A satellite receiver stands on a thin mast above a rescue drone's battery tray. Design the foot that holds the mast upright.

The mast is a solid carbon rod, 4 mm thick and 134 mm long. Its top must stand 146 mm above the tray's upper face. The tray is a carbon plate, 2 mm thick, and has four M3 holes on a 20 mm circle round the mast's axis, at 45° to the tray's long side, with nuts below.

Space is tight on one side: the battery's end comes within 14 mm of the axis, from 6 mm above the tray upward. The battery's two leads, 6.5 mm thick, cross in that gap from about 7 mm above the tray upward, and come within 7 mm of the axis. Screw heads are 5.7 mm across and 1.65 mm high.

A hard landing puts about 1 N sideways on the mast's top. Salt spray is normal. 100 a year.

The foot is round about the mast, so it is turned, from aluminium 6061-T6, and anodised. The four flange holes are drilled in a jig before anodising, since mast and tray are carbon, which corrodes bare aluminium in salt spray.

The rod's lower end must sit 146 − 134 = 12 mm above the tray. With the foot 28 mm high, that gives a blind hole 16 mm deep: four rod diameters of bonded length. The bore is 4.1 mm, so epoxy gets a thin, even gap, and a small chamfer guides the rod in.

The 28 mm flange is 2.5 mm thick. With a screw head it reaches 4.2 mm, which stays below the battery's underside. The body is 10 mm across and clears the heads by 2.15 mm and the battery's leads by 2 mm. The leads shake in flight: a 13 mm body would leave them only 0.5 mm, and they could chafe on it.

Above 18 mm the body tapers to 7 mm at the top, which still leaves about 1.4 mm of wall round the rod. The load, 1 N at 118 mm above the foot, is small: it stresses the rod to about 19 MPa.

The part in CadQuery (millimetres):

```python
"""Mast foot."""

import cadquery as cq

PLATE_T = 2
M3_CLEAR = 3.2
GLUE_GAP = 0.1
CLAMP_H = 13
CLAMP_FACE = CLAMP_H + PLATE_T
TRAY_GAP = 25
TRAY_Z = CLAMP_FACE + TRAY_GAP
TRAY_TOP = TRAY_Z + PLATE_T
MAST_D = 4
MAST_SINK = 18
FOOT_D, FOOT_T, FOOT_BODY_D, FOOT_SHOULDER, FOOT_NECK_D, FOOT_H = 28, 2.5, 10, 18, 7, 28  # the body clears the battery's leads by 2
FOOT_PCD = 20
MAST_Z = TRAY_TOP + FOOT_H - MAST_SINK + 2

MAST_FOOT = [(FOOT_D / 2, 0), (FOOT_D / 2, FOOT_T), (FOOT_BODY_D / 2, FOOT_T), (FOOT_BODY_D / 2, FOOT_SHOULDER), (FOOT_NECK_D / 2, FOOT_H)]


def mast_hole(top, depth):
    r = (MAST_D + GLUE_GAP) / 2
    return [(r + 0.3, top), (r, top - 0.3), (r, top - depth), (0, top - depth)]


foot = (
    cq.Workplane("XZ")
    .polyline([(0, 0), *MAST_FOOT, *mast_hole(FOOT_H, TRAY_TOP + FOOT_H - MAST_Z)])
    .close()
    .revolve(360, (0, 0, 0), (0, 1, 0))
    .faces("<Z")
    .workplane(origin=(0, 0, 0))
    .polarArray(FOOT_PCD / 2, 45, 360, 4)
    .hole(M3_CLEAR)
)

result = foot
```
